Design the rear wall of an aircraft pod, which carries a 61 cc petrol engine and closes off its bay. Taking the pod's seam and middle as zero, the skins outside it are 86 mm in half width, 146 mm up and 53 mm down, and 1.8 mm thick. Two lengthwise frames, 4 mm thick and centred at x = ±56, end in 20 mm tabs at heights -15 and 50. Four M5 engine screws sit on 78 x 67 mm, centred 96 mm up, and a reinforcing plate of 98 x 85 mm lies behind them on the front face. At 6 g the engine's overhang gives about 14 N m. Air for the carburettor, a throttle rod, a 6 mm fuel hose, a sensor lead and two spark leads with 16 mm caps must pass. Fuel will reach it. One per aircraft, 100 a year.

The wall has to spread four screw loads into the skins and frames. At 14 N m over the 67 mm spacing, each of two screws pulls with about 105 N, which 6 mm birch plywood bears easily with the plate behind it. Laser cutting gives the outline, slots and holes in one pass. The wood still has to be varnished against fuel and water once it is bonded.

The outline follows the smaller inside section of the pod at either face, so the straight-cut edge fits the tapering skins. Four slots take the frame tabs and set the wall's position for bonding. A 30 mm hole feeds the carburettor and a 16 mm one clears the throttle rod. The grommet for a 12 mm hole would leave no play round hose and sensor lead together, so their hole is 16 mm. The two spark lead holes are 26 mm, so the caps pass through before split grommets close them.

The part in CadQuery (millimetres):

```python
"""Firewall, drawn flat: x runs left from the pod's middle, y up from its seam, and z forward from the wall's rear face."""

import math
import cadquery as cq

HANDS = (1, -1)  # left, right
BOND = 0.1  # glue line
PLAY = 0.2  # tabs in slots, tubes in bonded seats
M5_HOLE = 5.5
SEAM_Z = 470
POD_ROWS = [  # y, half width, height over the seam, depth under it, fullness above, fullness below
    (20, 0, 0, 0, 0.6, 0.6), (35, 14, 17, 14, 0.6, 0.6), (70, 30, 40, 33, 0.6, 0.6), (140, 54, 76, 57, 0.6, 0.62),
    (260, 88, 125, 84, 0.62, 0.65), (420, 118, 163, 100, 0.63, 0.68), (620, 137, 177, 103, 0.63, 0.7),
    (820, 143, 174, 100, 0.63, 0.72), (1020, 140, 165, 97, 0.64, 0.75), (1200, 130, 157, 93, 0.67, 0.79),
    (1330, 117, 152, 87, 0.72, 0.8), (1440, 102, 149, 72, 0.77, 0.8), (1545, 86, 146, 53, 0.8, 0.8)]
NOSE_Y, POD_END = POD_ROWS[0][0], POD_ROWS[-1][0]
POD_LEAN = {1: 0.07, -1: 0.1}  # both halves lean in from the seam: the chine, and the draft
POD_WALL = 1.8
POD_FIT = POD_WALL + BOND
FRAME_X = 54
FRAME_T = 4
BULKHEADS = {"fire": (POD_END - 6, 6)}  # y, thickness
END_TABS = {"fire": [-15, 50]}
DECKS = {"engine": (1325, 1480, 50, 6)}  # first and last y, height of the top, thickness
TAB = 20
ARM_INNER_R = 22
ARM_TOP = 17.4
BALL_W = 7
GROMMET_D = 12
LEAD_PORT_D = 26
ENGINE_Z = 566
ENGINE_BOLTS = [(x, z) for z in (-33.5, 33.5) for x in (-39, 39)]  # 78 x 67 mount, M5
CARB_INLET = (-10, -32, -25)


def steps(low, high, count):
    return [low + (high - low) * k / count for k in range(count + 1)]


def pod_row(y):
    """The row of POD_ROWS at any y, on smooth curves."""
    knots, u = [math.sqrt(r[0] - NOSE_Y) for r in POD_ROWS], math.sqrt(y - NOSE_Y)
    k = min(sum(knot <= u for knot in knots), len(knots) - 1) - 1

    def slope(i, c):
        a, b = max(i - 1, 0), min(i + 1, len(knots) - 1)
        rates = [(POD_ROWS[q][c] - POD_ROWS[p][c]) / (knots[q] - knots[p]) for p, q in ((a, i), (i, b)) if p != q]
        return (rates[0] * (knots[b] - knots[i]) + rates[-1] * (knots[i] - knots[a])) / (knots[b] - knots[a])

    h = knots[k + 1] - knots[k]
    t = (u - knots[k]) / h
    return [(1 + 2 * t) * (1 - t) ** 2 * POD_ROWS[k][c] + t * (1 - t) ** 2 * h * slope(k, c)
            + t * t * (3 - 2 * t) * POD_ROWS[k + 1][c] + t * t * (t - 1) * h * slope(k + 1, c) for c in range(1, 6)]


def pod_skin(y, t, side):
    """The outer skin over (side 1) or under (-1) the seam; t is 0 on the middle line and +-1 at the seam."""
    width, up, down, full_up, full_down = pod_row(y)
    high, full = (up, full_up) if side > 0 else (-down, full_down)
    s, q = abs(t), 1 - abs(t)
    across = s ** 3 + 3 * q * s * s * (1 - POD_LEAN[side]) + 3 * q * q * s * full
    return cq.Vector(math.copysign(width * across, t), y, high * (3 * q * s * s * full + 3 * q * q * s + q ** 3))


def pod_normal(y, t, side):
    across = pod_skin(y, t + 1e-4, side) - pod_skin(y, t - 1e-4, side)
    return across.cross(pod_skin(y + 0.01, t, side) - pod_skin(y - 0.01, t, side)).normalized() * side


def pod_point(y, t, side, depth=0.0):
    """The same, depth inside the skin, and still at y."""
    side = -1 if abs(t) == 1 else side
    point = pod_skin(y, t, side)
    if depth:
        n = pod_normal(y, t, side)
        point = point - cq.Vector(n.x, 0, n.z) * (depth / (1 - n.y ** 2))
    return cq.Vector(point.x, y, 0) if abs(t) == 1 else point


FRAME_MIDS = [hand * (FRAME_X + FRAME_T / 2) for hand in HANDS]


def bulkhead_outline(name):
    """The pod's inside, at whichever face of the bulkhead it is smaller: points over the seam, then back under it."""
    y, t = BULKHEADS[name]

    def point(s, side):
        a, b = (pod_point(at, s, side, POD_FIT) for at in (y, y + t))
        return min(a.x, b.x, key=abs), min(a.z, b.z, key=abs)

    return [[point(s * side, side) for s in steps(-1, 1, 24)] for side in (1, -1)]


ENGINE_LIFT = ENGINE_Z - SEAM_Z
FIREWALL_PORTS = [(0, ENGINE_LIFT + 8, 30), (ARM_INNER_R - 2, DECKS["engine"][2] + ARM_TOP + BALL_W / 2, 16),  # air, throttle rod
                  (CARB_INLET[0] - 2, 40, GROMMET_D + 4), *[(hand * 32, 8, LEAD_PORT_D) for hand in HANDS]]  # fuel and sensor, plug leads

upper, lower = bulkhead_outline("fire")
firewall = (
    cq.Workplane("XY")
    .spline(upper)
    .spline(lower)
    .close()
    .pushPoints([(x, z) for x in FRAME_MIDS for z in END_TABS["fire"]])
    .rect(FRAME_T + PLAY + BOND, TAB + PLAY)
    .pushPoints([(x, ENGINE_LIFT + z) for x, z in ENGINE_BOLTS])
    .circle(M5_HOLE / 2)
)
for x, z, d in FIREWALL_PORTS:
    firewall = firewall.moveTo(x, z).circle(d / 2)

result = firewall.extrude(BULKHEADS["fire"][1])
```
